Heat a sorbent tube from one side at a setting of up to 400 °C. Your part slides in horizontally from behind, presses on the tube with 9 N, and withdraws 23.5 mm.

Datum: the tube's axis, with z 0 at the top of its lower cap. The bare tube, 6.35 mm in diameter, runs up to z 64. There the upper cap's neck begins, 11 mm in diameter and 12 mm long; it should be heated too. The cap's wider head follows.

Behind the part, two M4 screws pass through ceramic spacers that end 22 mm behind the axis, at z 28 and 60. Side shields leave 39 mm of width. Fit two cartridge heaters (6 x 50 mm, 100 W), a 3 mm thermocouple, a cut-out on two M3 screws 24 mm apart, and an M4 earth screw. Leads leave upward. Annual quantity is 200.

At 400 °C the threads decide the material. Aluminium would go soft round them, so I use mild steel, milled and then nickel plated against scale and rust.

The block is 30 x 26 x 67 mm and covers z 6 to 73. A 6.5 mm groove runs down its front and wraps the back and sides of the tube; 1 mm chamfers at its mouth guide the tube in. Over the top 13 mm it widens to 11.2 mm and lies round the cap's neck.

The cartridges stand upright, one on each side behind the groove, in 6.05 mm holes drilled from the top. About 4 mm of steel remains between them and the wide groove. Set screws from behind hold them. The thermocouple sits beside the groove, in front of one heater. Some 3.3 mm of steel part it from that heater's hole and 7.4 mm from the tube's groove, so it reads a little hotter than the groove while the heaters work.

The block weighs about 0.35 kg and stores some 170 J/K, so 200 W warms it a little over 1 K/s before losses.

CAD program (CadQuery, mm):

```python
"""Oven block. Of steel, which keeps its threads at 400 C. Its groove lies on the tube and, where it widens, on the top cap's neck.
Here z 0 is the block's underside, 6 mm above the brief's datum; y runs to the rear from the groove's axis."""

import cadquery as cq

PITCH = {3: 0.5, 4: 0.7}  # ISO metric coarse


def tap(places, d, depth):
    """A blind thread, drilled three pitches deeper."""
    return places.cboreHole(d - PITCH[d], d, depth, depth + 3 * PITCH[d])


CAP_NECK_D = 11
OVEN, OVEN_LIP, GROOVE = (30, 22, 67), 4, 6.5
NECK_GROOVE = CAP_NECK_D + 0.2
NECK_GROOVE_L = 13
GROOVE_END_R = 3
HEATER_XY = (8.5, 9)
PROBE_XY = (12, 2)
OVEN_STUDS = (22, 54)
CUTOUT_Z = sum(OVEN_STUDS) / 2
OVEN_EARTH = (10, 17.5)

w, back, h = OVEN
r = GROOVE / 2

p = (
    cq.Workplane("XY")
    .moveTo(-w / 2, -OVEN_LIP)
    .lineTo(-r - 1, -OVEN_LIP)
    .lineTo(-r, 1 - OVEN_LIP)
    .lineTo(-r, 0)
    .threePointArc((0, r), (r, 0))
    .lineTo(r, 1 - OVEN_LIP)
    .lineTo(r + 1, -OVEN_LIP)
    .lineTo(w / 2, -OVEN_LIP)
    .lineTo(w / 2, back)
    .lineTo(-w / 2, back)
    .close()
    .extrude(h)
)

neck = cq.Workplane("XZ", origin=(0, 0, h))
neck_front = neck.rect(NECK_GROOVE, 2 * NECK_GROOVE_L).extrude(OVEN_LIP).edges("|Y").fillet(GROOVE_END_R)
neck_rear = (
    neck.moveTo(0, -NECK_GROOVE_L)
    .lineTo(NECK_GROOVE / 2 - GROOVE_END_R, -NECK_GROOVE_L)
    .tangentArcPoint((GROOVE_END_R, GROOVE_END_R))
    .lineTo(NECK_GROOVE / 2, NECK_GROOVE_L)
    .lineTo(0, NECK_GROOVE_L)
    .close()
    .revolve(180, (0, 0, 0), (0, 1, 0))
)
p = p.cut(neck_front).cut(neck_rear)

# From the top: heaters, probe and earth screw
p = p.copyWorkplane(cq.Workplane("XY", origin=(0, 0, h)))
p = p.pushPoints([(side * HEATER_XY[0], HEATER_XY[1]) for side in (-1, 1)]).hole(6.05, 51)
p = p.pushPoints([PROBE_XY]).hole(3.05, 27)
p = tap(p.pushPoints([OVEN_EARTH]), 4, 8)

# From the rear, with points as (z, x): oven screws, cutout screws and the heaters' set screws
p = p.copyWorkplane(cq.Workplane("ZX", origin=(0, back, 0)))
p = tap(p.pushPoints([(z, 0) for z in OVEN_STUDS]), 4, 9.5)
p = tap(p.pushPoints([(CUTOUT_Z, -12), (CUTOUT_Z, 12)]), 3, 5)
p = p.pushPoints([(h - 40, side * HEATER_XY[0]) for side in (-1, 1)]).hole(3, back - HEATER_XY[1])

result = p
```
